The rear torso cover of an indoor reception robot hides the chest's wiring, lets out the warmth of its servos, and comes off whenever the plugs behind it must be reached; 100 are needed a year. Taking heights from the floor and distances from the central column's axis, it joins a waist cover at 780 mm (97 mm to each side, 85 mm deep), a shoulder cover at 1,272 mm (158 mm to each side, 77 mm deep) and a front cover on the side-to-side centre plane, with M3 inserts 11 mm behind that seam at 790, 907, 1,025, 1,143 and 1,260 mm. A stop button with a 40 mm head is centred 1,160 mm up, its panel 68 mm back and the underside of its head 87 mm back, and people may lean on the cover with 100 N.

A shell nearly half a metre high, wanted 100 times a year, suits vacuum forming in 3 mm ABS, followed by routing, drilling in a jig and paint. The sides lean in by 3° from the seam so that the part leaves its tool.

At the stop button the skin lies between 74 and 77 mm back. That clears the button's panel by 6 mm and leaves 10 mm under the head for fingers. The opening is 44 mm wide, so the cover passes over the 40 mm head and comes off with the button still wired.

Four slots of 90 x 10 mm, centred between 1,020 and 1,080 mm up, let warm air out. Ten countersunk M3 holes follow the inserts. Down each side they are under 120 mm apart, which keeps the long thin side edges from gaping when someone leans on them. All edges stop 0.25 mm short of their seams.

The top edge is held only by its two end screws, some 310 mm apart. With the skin alone, 100 N at its middle pushes it in by about 12 mm (reckoned as an arch of 3 mm ABS at 2,200 MPa, with 170 mm of its height sharing the load), which opens a gap under the shoulder cover. So an ABS rib, 3 mm thick and 15 mm deep, is bonded inside just below the top edge before painting, and ends 20 mm from each side seam; that cuts the movement to about 1 mm.

The part in build123d (millimetres):

```python
"""Torso back. It is drawn as a front half, with its outside toward -y; z is the height from the floor, and the column's axis is at x = y = 0."""

import functools
import math
from bisect import bisect
from itertools import accumulate
from build123d import *

FORMED_WALL = 3  # vacuum-formed ABS covers
DRAFT = 3  # formed covers lean in from their seams
SEAM = 0.25  # each formed cover ends this far from its seam
CLEARANCE = {2.5: 2.9, 3: 3.4, 4: 4.5, 5: 5.5, 6: 6.6}
SUNK_D = 6.9  # countersink for M3, ISO 10642
TORSO_SEAM = ((875, 1175), (907, 1025, 1143))
WAIST_SEAM, TORSO_TOP = 780, 1272
COVER_SCREW_Y = 11
WAIST_CLEAT_Z = (760, 800)
CHEST_CLEAT_Z = (1250, 1270)
STOP_Z = 1160
RIB_DEPTH, RIB_END, RIB_Z = 15, 20, (1266, 1269)  # rib inside the top edge; it ends this far from the side seams


def evenly(rows):
    """Rows (z, half width, half depth, fullness across, fullness in depth) of a body that is centred both ways."""
    return tuple((z, -w, w, -d, d, nx, ny) for z, w, d, nx, ny in rows)


TORSO = evenly([(760, 93, 84, 2.2, 2.2), (780, 97, 85, 2.2, 2.2), (815, 104, 88, 2.2, 2.2), (890, 111, 90, 2.3, 2.3), (945, 111, 85, 2.4, 2.4), (1000, 112, 77, 2.6, 2.6), (1100, 126, 77, 2.8, 2.8), (1200, 147, 77, 3, 3), (1272, 158, 77, 3, 3), (1292, 160, 77, 3, 3)])
X = Vector(1, 0, 0)
Y = Vector(0, 1, 0)


def tan(degrees):
    return math.tan(math.radians(degrees))


def block(x0, x1, y0, y1, z0, z1):
    (x0, x1), (y0, y1), (z0, z1) = sorted((x0, x1)), sorted((y0, y1)), sorted((z0, z1))
    return Solid.make_box(x1 - x0, y1 - y0, z1 - z0, Plane((x0, y0, z0)))


def cut(*solids):
    add(list(solids), mode=Mode.SUBTRACT)


def keep(solid):
    add(solid, mode=Mode.INTERSECT)


def countersink(plane, depth=6):
    """The hole for an M3 countersunk screw, whose head lies on the plane."""
    r, mouth = CLEARANCE[3] / 2, SUNK_D / 2
    profile = Face(Wire.make_polygon([(0, 0, -depth), (r, 0, -depth), (r, 0, r - mouth), (mouth + 1, 0, 1), (0, 0, 1)]))
    return Location(plane) * Solid.revolve(profile, 360, Axis.Z)


def sunk_in_skin(plane):
    """The same in a sculpted cover."""
    return countersink(plane).transform_geometry(Matrix())


def eased(rows, count):
    """Rows at even steps, on curves that pass through the given ones and never overshoot them."""
    steps = [math.hypot(b[0] - a[0], max(abs(v - u) for u, v in zip(a[1:5], b[1:5]))) for a, b in zip(rows, rows[1:])]
    rates = [[(v - u) / h for u, v in zip(a, b)] for a, b, h in zip(rows, rows[1:], steps)]
    slopes = [rates[0], *([2 * p * q / (p + q) if p * q > 0 else 0 for p, q in zip(a, b)] for a, b in zip(rates, rates[1:])), rates[-1]]
    out = []
    for i in range(count):
        s, k = i * sum(steps) / (count - 1), 0
        while k < len(steps) - 1 and s > steps[k]:
            s, k = s - steps[k], k + 1
        t, h = s / steps[k], steps[k]
        out.append([(1 + 2 * t) * (1 - t) ** 2 * a + t * (1 - t) ** 2 * h * p + t * t * (3 - 2 * t) * b + t * t * (t - 1) * h * q for a, b, p, q in zip(rows[k], rows[k + 1], slopes[k], slopes[k + 1])])
    return out


def section(z, x0, x1, y0, y1, nx, ny, ridge_=0, *, count, draft):
    """Points round one section, anticlockwise from its +x side; count to each quarter."""
    a, b = (x1 - x0) / 2, (y1 - y0) / 2
    fine = [(math.cos(t) ** (2 / nx) if k < 400 else 0, math.sin(t) ** (2 / ny)) for k in range(401) for t in [k * math.pi / 800]]
    run = [0, *accumulate(math.dist(p, q) for p, q in zip(fine, fine[1:]))]
    spots = [(bisect(run, s := run[-1] * k / count) - 1, s) for k in range(1, count)]
    quarter = [fine[0], *([u + (v - u) * (s - run[i]) / (run[i + 1] - run[i]) for u, v in zip(fine[i], fine[i + 1])] for i, s in spots), fine[-1]]
    half = quarter + [(-u, v) for u, v in quarter[-2::-1]]
    return [Vector(x0 + a + (a - tan(draft) * b * abs(v)) * u, y0 + b + b * v - ridge_ * (v == -1), z) for u, v in half + [(-u, -v) for u, v in half[1:-1]]]


@functools.cache
def skin(rows, wall=0, side=0, draft=0, rings=12, count=6, seam=0, past=0):
    """A smooth body through the rows, or with wall the room inside it. side: -1 or 1 gives the front or rear half; a room then reaches 1 beyond the seam, and past further."""
    grid = [section(*row, count=count, draft=draft) for row in eased(rows, rings)]
    if wall:
        grid = [[p - (ring[(j + 1) % len(ring)] - ring[j - 1]).cross(grid[min(i + 1, rings - 1)][j] - grid[max(i - 1, 0)][j]).normalized() * wall for j, p in enumerate(ring)] for i, ring in enumerate(grid)]
        for k in (0, -1):
            level = sum(p.Z for p in grid[k]) / len(grid[k])
            grid[k] = [Vector(p.X, p.Y, level) for p in grid[k]]
    wires = []
    for ring in grid:
        if side:
            edge = -1 if wall else seam
            first, *between, last = [Vector(p.X, p.Y * side, p.Z) for p in ring[: 2 * count + 1]]
            first, last = (Vector(p.X, edge * side, p.Z) for p in (first, last))
            ways = [Vector(-tan(draft), way * side, 0).normalized() * (between[0] - first).length for way in (1, -1)]
            back = [last, *([last + ways[1].normalized() * past, first - ways[0].normalized() * past] if past else []), first]
            wires.append(Wire([Edge.make_spline([first, *between, last], ways, parameters=list(range(2 * count + 1)), scale=False), *map(Edge.make_line, back, back[1:])]))
        else:
            wires.append(Wire([Edge.make_spline(ring[count:] + ring[:count], periodic=True, parameters=list(range(len(ring) + 1)))]))
    return Solid.make_loft(wires)


def on_skin(body, start, way):
    """The plane that touches a body where a line from start meets it; its z points out."""
    point, normal = min(body.find_intersection_points(Axis(start, way)), key=lambda hit: (hit[0] - Vector(start)).length)
    return Plane(point, z_dir=normal if normal.dot(Vector(way)) < 0 else -normal)


def layer(z0, z1):
    return block(-400, 400, -400, 400, z0, z1)


def front_prism(sketch, y0=-400, y1=0):
    """A sketch in x and z, drawn out along y."""
    return Solid.extrude(Plane.XZ.offset(-y0) * sketch.face(), Y * (y1 - y0))


def window(w, h, r, x=0, y=0):
    with BuildSketch() as sketch:
        with Locations((x, y)):
            RectangleRounded(w, h, r)
    return sketch.sketch


def formed_half(body, z0, z1, windows, screws, rib):
    """Half of a formed cover, with its routed windows, countersunk holes and bonded rib."""
    with BuildPart() as cover:
        add(body())
        keep(layer(z0, z1))
        cut(body(FORMED_WALL).cut(rib))
        cut(*(front_prism(sketch, y1=-5) for sketch in windows), *map(sunk_in_skin, screws))
    return cover.part


def torso_skin(wall=0, past=0):
    return skin(TORSO, wall, -1, DRAFT, 20, 8, SEAM, past)


def side_screws(body, heights):
    """Screws near both seams of a half cover"""
    return [on_skin(body(), (s * 400, -COVER_SCREW_Y, z), -X * s) for z in heights for s in (1, -1)]


TORSO_SCREW_Z = (WAIST_CLEAT_Z[1] - 10, CHEST_CLEAT_Z[1] - 10)
TORSO_Z = (WAIST_SEAM + SEAM, TORSO_TOP - SEAM)


def torso_rear_windows():
    """The stop button's opening, and cooling slots"""
    with BuildSketch() as opening:
        with Locations((0, STOP_Z)):
            Circle(22)
    return [opening.sketch, *(window(90, 10, 4.5, 0, z) for z in range(1020, 1081, 20))]


def top_rib():
    """A flat ABS rib, bonded in before painting, that keeps the top edge from giving way. What lies outside the room is lost in the skin."""
    return block(-200, 200, -100, -RIB_END, *RIB_Z).cut(torso_skin(FORMED_WALL + RIB_DEPTH))


result = formed_half(torso_skin, *TORSO_Z, torso_rear_windows(), side_screws(torso_skin, TORSO_SCREW_Z + TORSO_SEAM[1]), top_rib())
```
